A small motor steers each wheel of a robotic mower through one pair of spur gears. The larger gear is wanted. Heights are from the ground; x points from the steering axis to the leg.

- Pinion: stainless steel, module 1, 18 straight teeth without taper, 20°, face z 240 to 250, axis 44 mm away. One turn of this gear takes 70/18 pinion turns.
- Shaft: 24.96 mm from z 241 up and 25.01 mm below z 240, with retaining rings that leave z 239.2 to 255.6 free. Two opposite keys, on +x and -x, 6 mm wide, stand out to radius 13.6 from z 240.5 to 254.5.
- Below: a floor at z 238, and screw heads up to z 239.7 under the teeth.
- On the floor a fixed stop spans ±20° about -x, radius 21 to 25, up to z 240.8. The gear must turn 150° each way, then meet it.
- 3.5 N m rated, 7 N m peak, also against the stop. Greased, under cover.
- Quantity: 4,000 a year.

Teeth, hub, web and stop lug in one piece call for die casting, and zinc casts fine teeth that need no cutting. Only the bore is machined and the keyways broached.

The ratio gives 70 teeth. At 7 N m they carry 7 / 0.035 = 200 N. Spread over 8 mm of face, that is 58 MPa at the root. The teeth are straight, like the pinion's, and 0.12 mm thinner for backlash.

With a taper of 0.6° to leave the die, the load wouldn't be spread. The taper would draw each flank of the gear back by 8 x tan 0.6° = 0.084 mm at the top. A steel and a zinc tooth together give about 1 µm for 8 N per mm of face, so at 7 N m only the lowest 2.2 mm or so would touch. That would make about 58 x 8 / 2.2 = 210 MPa at the root, where zinc begins to yield. Zinc can be cast without taper, as it shrinks inward from the die; if the die caster insists on taper, the flanks need stock and must be hobbed straight.

A 2 mm web at the top of the rim, with six ribs, keeps the casting light and leaves room beneath for the stop. The lug hangs from the web at +x, ±8° wide, down to z 238.6. It meets the stop at 180 - 20 - 8 = 152°. The peak torque presses it with 304 N, about 80 MPa at its root. A sharp root would more than double that, and start cracks. A radius of 1.2 mm holds it to about 1.4 x 80 = 110 MPa. The hub's roots and the web's corner at the rim have the same radius, and the ribs' roots 0.8 mm. Between the teeth, each root is one arc of about 0.6 mm radius, which stays clear of the pinion's tips. The upright corners where the ribs meet hub, rim and lug are drawn sharp; the die maker rounds them to 0.8 mm.

The hub is 32 mm across, which leaves 2.3 mm outside the middle of the keyways, 2.0 mm at their corners and 1.8 mm there at the hub's ends, and fills the height between the rings.

At 25.00 mm, the bore would bind by 0.01 mm on the thicker foot of the shaft, from z 239.7 to 240.2. It is machined to 25.03 mm, which clears the foot by 0.02 mm and the rest by 0.07 mm.

The part in build123d (millimetres):

```python
"""Steering gear."""

import math
from functools import cache
from build123d import *

WALL = 3
CORNER_R, ROOT_R = 1.2, 0.8  # inside the casting: at hub, lug and rim, and at the roots of ribs
MODULE = 1
GEAR_TEETH = 70
GEAR_BACKLASH = 0.12
SHELF_Z = 235
SHELF_TOP = SHELF_Z + WALL
STEER_BEARING = (25, 37, 7)  # 6805
LEAD_IN = 0.5
KEY_W = 6
KEY_R = 7.6
GEAR_Z, GEAR_FACE, GEAR_HUB_D, GEAR_HUB_Z = 241, 8, 32, (239.2, 255.6)


def slope(degrees):
    return math.tan(math.radians(degrees))


LOW = (Align.CENTER, Align.CENTER, Align.MIN)


def outline(points, plane=Plane.XY):
    """A polygon; a third number rounds that corner."""
    with BuildSketch(plane) as sketch:
        with BuildLine():
            Polyline(*(p[:2] for p in points), close=True)
        make_face()
        for p in points:
            if len(p) == 3:
                fillet(sketch.vertices().sort_by_distance((*p[:2], 0))[0], p[2])
    return sketch.sketch


def turned(points):
    """(r, z) points revolved about z."""
    with BuildPart() as part:
        revolve(outline(points, Plane.XZ), Axis.Z)
    return part.part


def drafted(sketch, z0, z1, angle):
    """A level sketch at z0, extruded to z1 and narrowing on the way by the angle."""
    pull = (0, 0, 1 if z1 > z0 else -1)
    with BuildPart() as part:
        extrude(sketch, abs(z1 - z0), dir=pull)
        if angle:
            draft([f for f in part.faces() if abs(f.normal_at().Z) < 0.5], Plane((0, 0, z0), z_dir=pull), angle)
    return part.part


def level(part, z):
    """The flat faces at one height."""
    return part.faces().filter_by(Plane.XY).filter_by_position(Axis.Z, z - 0.01, z + 0.01)


def rooted(solid, z, r):
    """A lug with a radius round its root at z; a thin foot sinks into the web there."""
    root = level(solid, z)[0]
    with BuildPart() as part:
        add(solid)
        extrude(Face(root.outer_wire().offset_2d(r + 0.1)), 0.2, dir=root.normal_at())
        fillet(level(part, z)[0].inner_wires()[0].edges(), r)
    return part.part


def rib(x0, x1, t, root, edge, angle=2):
    """A rib along x, hanging from its root: t thick there, drafted toward its edge, with a radius along either side and a thin foot in the web."""
    tip, foot = t / 2 - abs(edge - root) * slope(angle), t / 2 + ROOT_R + 0.4
    half = [(tip, edge), (t / 2, root, ROOT_R), (foot, root), (foot, root + 0.5)]
    section = half + [(-p[0], *p[1:]) for p in reversed(half)]
    with BuildPart() as part:
        extrude(outline(section, Plane.YZ.offset(x0)), x1 - x0, dir=(1, 0, 0))
    return part.part


def gear_outline(teeth, backlash, z):
    """Involute teeth of 20 degrees, one of them on +x; a single arc joins the feet of two flanks and rounds the root."""
    pitch = MODULE * teeth / 2
    base, root, foot, tip = pitch * math.cos(math.radians(20)), pitch - 1.25 * MODULE, pitch - 0.84 * MODULE, pitch + MODULE
    involute = lambda r: math.tan(a := math.acos(base / r)) - a
    half = lambda r: (math.pi * MODULE / 2 - backlash) / (2 * pitch) + involute(pitch) - involute(r)
    at = lambda r, a: (r * math.cos(a), r * math.sin(a))
    radii, step = (foot, pitch, tip), 2 * math.pi / teeth
    with BuildSketch(Plane.XY.offset(z)) as sketch:
        with BuildLine():
            for a in (k * step for k in range(teeth)):
                for s in (-1, 1):
                    ThreePointArc(*(at(r, a + s * half(r)) for r in radii))
                ThreePointArc(at(tip, a - half(tip)), at(tip, a), at(tip, a + half(tip)))
                ThreePointArc(at(foot, a + half(foot)), at(root, a + step / 2), at(foot, a + step - half(foot)))
        make_face()
    return sketch.sketch


STOP_R = (21, 25)
LUG_HALF = 8


def lug(radii, half, z0, z1):
    """A lug on +x, its sides in line with the axis, drafted toward z1."""
    near, far = radii
    corners = [(near, -near * slope(half), 0.5), (far, -far * slope(half), 0.5), (far, far * slope(half), 0.5), (near, near * slope(half), 0.5)]
    return drafted(outline(corners, Plane.XY.offset(z0)), z0, z1, 1.5)


KEY_PLAY = 0.04
BORE_PLAY = 0.03  # over the bearings' bore, to pass the thicker foot of the shaft
GEAR_KEYWAY_R = KEY_R + KEY_W + 0.1


@cache
def make_steering_gear(stock=0.0):
    """As cast, its bore has stock and draft, and no keyways."""
    top, (foot, head), hub, bore = GEAR_Z + GEAR_FACE, GEAR_HUB_Z, GEAR_HUB_D / 2, (STEER_BEARING[0] + BORE_PLAY) / 2
    web = top - 2
    with BuildPart() as part:
        # Straight teeth, to bear on the straight pinion over their whole face
        extrude(gear_outline(GEAR_TEETH, GEAR_BACKLASH, GEAR_Z), GEAR_FACE)
        add(turned([(0, GEAR_Z), (31.2, GEAR_Z), (31, web, CORNER_R), (0, web)]), mode=Mode.SUBTRACT)
        # The ribs' roots lie 0.02 inside the web, so that their radii cross those of hub, lug and rim cleanly
        add([Rot(0, 0, 60 * k) * rib(14.5, 32, 2, web + 0.02, GEAR_Z + 1) for k in range(6)])
        # The lug meets the housing's stop just past either end of the steering range
        add(rooted(lug(STOP_R, LUG_HALF, web, SHELF_TOP + 0.6), web, CORNER_R))
        add(turned([(0, foot), (hub - 0.2, foot), (hub, web, CORNER_R), (hub + 2, web), (hub + 2, top), (hub, top, CORNER_R), (hub - 0.2, head), (0, head)]))
        add(turned([(0, foot), (bore + LEAD_IN, foot), (bore - stock, foot + LEAD_IN + stock), (bore - 1.7 * stock, head), (0, head)]), mode=Mode.SUBTRACT)
        if not stock:
            with Locations((0, 0, foot)):
                Box(2 * GEAR_KEYWAY_R, KEY_W + KEY_PLAY, head - foot, align=LOW, mode=Mode.SUBTRACT)
    return part.part


result = make_steering_gear()
```
